A small air cylinder moves a slide that runs beside it, so its rod and the slide's pull rod must be joined at their ends.

- Datum: the cylinder rod's axis. The pull rod is parallel to it, 25.35 mm above.
- Cylinder rod: M10 x 1.25 thread, 22 mm long.
- Pull rod: 10 mm in diameter, with an M6 thread in its end. Its end face lies 6 mm beyond the start of the cylinder rod's thread.
- Force: 295 N pushing, 247 N pulling, at every stroke.
- The two rods may be a few tenths of a millimetre out of line, and the joint must not make them bind.
- Indoors, near welding. Twelve a year.

The force arrives 25 mm off the pull rod, so this link is a small lever: 295 x 25.35 = 7.5 N m. I cut it from 9.5 mm S235 plate, 22 mm wide and 44 mm high. At its weakest, across the 11 mm hole, the stress is 7,480 / 166 mm³ = 45 MPa, low enough for endless strokes.

The plate also has to fit the thread. A thin nut on each side and the plate take 5 + 9.5 + 5 = 19.5 mm of the 22 mm.

The holes are 11 mm for M10 and 6.6 mm for M6. That play lets the fitter tighten everything with the slide in place, so the rods settle without binding. The outline is laser-cut, the holes are drilled, and tumbling takes off the sharp edges.

The model, in CadQuery:

```python
"""Yoke. The cylinder rod's axis lies along X at Y = 0, Z = 120; its thread starts at X = -584 and points to -X."""

import cadquery as cq

CLEARANCE = {3: 3.4, 4: 4.5, 5: 5.5, 6: 6.6, 8: 9, 10: 11}
T12 = 12.7
T38 = 9.53

GUIDE_TOP = 28  # of the carriage, above the rail's underside

TROUGH_START_X = -478
TROUGH_FLOOR = 111
RETRACT_Z, RETRACT_TRAVEL = 120, (-74, 78)
RAM_Z = (TROUGH_FLOOR + GUIDE_TOP, TROUGH_FLOOR + GUIDE_TOP + T12)
RETRACT_ROD = (10, 22)
YOKE_NUT = 5
RETRACT_ROD_X = TROUGH_START_X - 28 - RETRACT_TRAVEL[1]  # where its thread starts
TIE_ROD_Z = sum(RAM_Z) / 2
YOKE_X = RETRACT_ROD_X - YOKE_NUT - 1
YOKE_SCREW = 6
YOKE_Z = (RETRACT_Z - 11, TIE_ROD_Z + 8)

result = (
    cq.Workplane("YZ", origin=(YOKE_X, 0, sum(YOKE_Z) / 2))
    .rect(22, YOKE_Z[1] - YOKE_Z[0])
    .extrude(-T38)
    .edges("|X")
    .fillet(5)
    .faces(">X")
    .workplane(origin=(YOKE_X, 0, RETRACT_Z))
    .hole(CLEARANCE[RETRACT_ROD[0]])
    .faces(">X")
    .workplane(origin=(YOKE_X, 0, TIE_ROD_Z))
    .hole(CLEARANCE[YOKE_SCREW])
)
```
